- Fixed under a sliding seat carriage, it meets a rubber buffer at each end of the travel, and shortly before that trips an inductive switch.
- Datum: the carriage's underside, 10 mm plate with two 6.6 mm holes 26 mm apart across the travel.
- Buffers: 20 mm across, on the line midway between the holes, axes 16 mm below the datum. Their faces are 230 mm apart, and the seat must travel 200 mm.
- Switches: M8, range 4 mm, looking up, faces 26 mm below the datum, on the same line. Each sits 10 mm inside its buffer's face.
- The deck lies 28 mm below the datum.
- Load: 1,100 N along the travel, if the drive pushes on at its peak.
- Three a year, under covers.

An inductive switch sees steel from further off than aluminium, so the block is C45. Sawn bar with two tapped holes is all it needs.

Along the travel it measures 30 mm: 230 mm between the buffers less 200 mm of stroke. It is 24 mm high. That leaves 2 mm to the switches, half their range, and 4 mm to the deck. Its lower edge still covers all but the lowest 2 mm of the buffer's face. The width of 44 mm more than covers the buffer and leaves 9 mm beyond each screw's axis.

The buffer pushes 16 mm below the carriage, so 1,100 N tips the block with 17.6 N m. Over the 15 mm from screw line to edge, that pulls with 1.2 kN, shared by two M6 screws. Their threads are 13 mm deep.

The model, in build123d:

```python
"""Striker. x runs across the travel and z up from the lower face; the top, at z = 24, lies against the carriage's underside, the datum."""

import functools
import math
from build123d import *

UP = (Align.CENTER, Align.CENTER, Align.MIN)
PITCH = {3: 0.5, 4: 0.7, 5: 0.8, 6: 1, 8: 1.25, 10: 1.5, 12: 1.75}  # coarse threads, ISO 261
STRIKER_SIZE = (44, 30, 24)


def chamfered(profile):
    """A turned outline with its chamfers worked in."""
    points = []
    for k, (r, z, *size) in enumerate(profile):
        for near in (profile[k - 1], profile[(k + 1) % len(profile)]) if size else ():
            share = size[0] / math.dist((r, z), near[:2])
            points.append((r + (near[0] - r) * share, z + (near[1] - z) * share))
        points += [] if size else [(r, z)]
    return points


def turned(profile):
    with BuildPart() as blank:
        with BuildSketch(Plane.XZ):
            Polygon(*chamfered(profile), align=None)
        revolve(axis=Axis.Z)
    return blank.part


@functools.cache
def tap(size, depth):
    """A blind tapped hole down from the origin: the thread, and three pitches more of core hole."""
    core, floor = (size - PITCH[size]) / 2, depth + 3 * PITCH[size]
    return turned([(0, 0), (size / 2, 0), (size / 2, -depth), (core, -depth), (core, -floor), (0, -floor - core * math.tan(math.radians(20)))])


@functools.cache
def make_striker():
    with BuildPart() as block:
        Box(*STRIKER_SIZE, align=UP)
        with Locations((0, 0, STRIKER_SIZE[2])):
            with GridLocations(26, 0, 2, 1):
                add(tap(6, 13), mode=Mode.SUBTRACT)
    return block.part


result = make_striker()
```
